The electronics of a ceiling speaker come out through a window in the back of its steel can. Design the lid that closes the window and carries them. Datum: the window's centre and the lid's outer face.

- Window 124 x 94 mm; M3 threads in the can at (±65, ±50); a foam gasket between, which must seal.
- Circuit board 120 x 90 mm, its near face 8 mm inside the datum, with M3 fixings at (±55, ±40) and (20, ±21). The last two also take screws from outside.
- Network socket, plug and reset button need an opening of 92 x 24 mm at the centre.
- An amplifier gives off 2 W through a block fixed by an M3 screw at (37, −28).

The void reaches 40 °C. Volume is 20,000 a year.

Heat decides the material. In 2 mm aluminium sheet, the lid's outer face is about 137 cm²; 2 W over that at 8 W/m²K warms it by roughly 18 K, so no separate heat sink is needed.

The lid is 142 x 112 mm and overlaps the window by 9 mm all round, enough for the gasket and the four can screws. Six 4.2 mm holes take self-clinching standoffs, which carry the board and, at (20, ±21), accept screws from both sides. Five 3.4 mm holes clear the M3 screws for the can and the amplifier's block.

The 92 x 24 mm opening has 2 mm corners and stays almost 7 mm from the nearest standoff holes. The part is flat, so one compound die cuts outline, opening and holes together and keeps their positions true to each other. Tumbling takes off the burrs.

CAD program (CadQuery, mm):

```python
"""Connector plate."""

import cadquery as cq

PLATE, PLATE_T, PLATE_R, SPACER_PITCH = (142, 112), 2, 6, (130, 100)
BOARD_PITCH = (110, 80)
CLINCH_HOLE = 4.2
M3_HOLE = 3.4
WELL = (92, 24)
WELL_R = 2
LUG_AT = (20, 21)
CHIP_AT = (37, -28)


def corners(x_pitch, y_pitch):
    return [(i * x_pitch / 2, j * y_pitch / 2) for i in (-1, 1) for j in (-1, 1)]


PLATE_SCREWS = corners(*SPACER_PITCH)
LUGS = [(LUG_AT[0], side * LUG_AT[1]) for side in (-1, 1)]
STANDOFFS = corners(*BOARD_PITCH) + LUGS

well = cq.Workplane("XY").rect(*WELL).extrude(PLATE_T).edges("|Z").fillet(WELL_R)

result = (
    cq.Workplane("XY")
    .rect(*PLATE)
    .extrude(PLATE_T)
    .edges("|Z")
    .fillet(PLATE_R)
    .cut(well)
    .faces(">Z")
    .workplane(origin=(0, 0, PLATE_T))
    .pushPoints(STANDOFFS)
    .hole(CLINCH_HOLE)
    .faces(">Z")
    .workplane(origin=(0, 0, PLATE_T))
    .pushPoints(PLATE_SCREWS + [CHIP_AT])
    .hole(M3_HOLE)
)
```
